- Drives a 120 mm crawler wheel and sits between the wheel's two halves.
- Chain: ISO 606 06B-1, with 9.525 mm pitch, 5.72 mm inner width and plates 8.2 mm high.
- The driving sprocket has 15 teeth and turns at 135 rpm; the wheel should turn at about 80 rpm.
- Torque at the wheel: 45 N m, 70 N m at peak.
- Each half has a centring spigot of 36.8 mm and a flat boss of 64 mm. The two boss faces must stand 5 mm apart and parallel, since each half holds one of the wheel's two bearings. A spacer sets the distance between the bearings, and leaves each 0.25 mm clear of the lip in its half.
- Four M6 screws on a 52 mm circle pass through from half to half.
- Scale and water reach the chain. 40 a year.

The speeds ask for 15 x 135 / 80, so I take 25 teeth and get 81 rpm. The pitch circle is 76 mm. The chain's plates then run 33.9 mm from the centre, clear of the bosses' 32 mm radius by 1.9 mm. With 23 teeth they would rub on them.

Peak chain pull is 70 / 0.038 = 1.8 kN, spread over many teeth. C45 plate is strong enough and resists wear.

A hubless plate wheel does the whole job, because the wheel's halves already centre and hold it. I laser cut it from 6 mm plate, teeth included, and grind both faces to 5 mm. The grinding is for the halves: as the sprocket is their spacer, its faces must be parallel. The same 5 mm fits inside the chain's 5.72 mm. That leaves only 0.36 mm a side, and on square edges the chain's plates would catch if the two sprockets stood further out of line than that. So after grinding I have a bevel turned on both sides of the teeth, 1 mm deep at the tips and running out 3 mm further in. The tips are then 3 mm wide, and lead the plates on from up to 1.36 mm out of line. The bevel ends 36.8 mm from the centre, so the bosses keep their whole seat. The driving sprocket runs in the same chain, and I ask its designer for the same bevel.

The 37 mm centre hole slips over both spigots, and the four screw holes are 6.6 mm.

The model, in build123d:

```python
"""Wheel sprocket."""

import math
from build123d import *

CLEAR = {4: 4.5, 5: 5.5, 6: 6.6, 8: 9, 10: 11, 12: 13}
CHAIN_PITCH = 9.525
CHAIN_ROLLER = 6.35
LARGE_TEETH = 25
TOOTH_W = 5
TOOTH_BEVEL, BEVEL_RUN = 1, 3  # depth at the tips, and how far in it runs out
WHEEL_SPIGOT = 37
WHEEL_PCD = 52


def sin(a):
    return math.sin(math.radians(a))


def cos(a):
    return math.cos(math.radians(a))


def pitch_radius(teeth):
    return CHAIN_PITCH / 2 / sin(180 / teeth)


def taut_outline(circles):
    """The outline drawn taut round (x, y, radius), listed anticlockwise; radius 0 is a corner."""
    normals = [math.degrees(math.atan2(b[1] - a[1], b[0] - a[0]) - math.acos((a[2] - b[2]) / math.dist(a[:2], b[:2])))
               for a, b in zip(circles, circles[1:] + circles[:1])]
    with BuildSketch() as sketch:
        with BuildLine():
            for k, (a, b) in enumerate(zip(circles, circles[1:] + circles[:1])):
                if a[2]:
                    CenterArc(a[:2], a[2], normals[k - 1], (normals[k] - normals[k - 1]) % 360)
                Line(*[(c[0] + c[2] * cos(normals[k]), c[1] + c[2] * sin(normals[k])) for c in (a, b)])
        make_face()
    return sketch.sketch


def tip_radius(teeth):
    return round(pitch_radius(teeth) + 1.8, 1)


def tooth_gap():
    seat, flare = CHAIN_ROLLER / 2 + 0.1, 22
    return taut_outline([(0, 0, seat), (5, 0, seat + 5 * sin(flare))])


def toothed(teeth):
    """A sprocket's outline, with a roller seat on +x."""
    with BuildSketch() as wheel:
        Circle(tip_radius(teeth))
        with PolarLocations(pitch_radius(teeth), teeth):
            add(tooth_gap(), mode=Mode.SUBTRACT)
    return wheel.sketch


with BuildPart() as sprocket:
    with BuildSketch():
        add(toothed(LARGE_TEETH))
        Circle(WHEEL_SPIGOT / 2, mode=Mode.SUBTRACT)
        with PolarLocations(WHEEL_PCD / 2, 4):
            Circle(CLEAR[6] / 2, mode=Mode.SUBTRACT)
    extrude(amount=TOOTH_W)
    tip = tip_radius(LARGE_TEETH)
    with BuildSketch(Plane.XZ):  # bevels on both sides lead the chain's plates on; the cuts run on past the tips
        Polygon((tip - BEVEL_RUN, 0), (tip + BEVEL_RUN, 0), (tip + BEVEL_RUN, 2 * TOOTH_BEVEL), align=None)
        Polygon((tip - BEVEL_RUN, TOOTH_W), (tip + BEVEL_RUN, TOOTH_W - 2 * TOOTH_BEVEL), (tip + BEVEL_RUN, TOOTH_W), align=None)
    revolve(axis=Axis.Z, mode=Mode.SUBTRACT)

result = sprocket.part
```
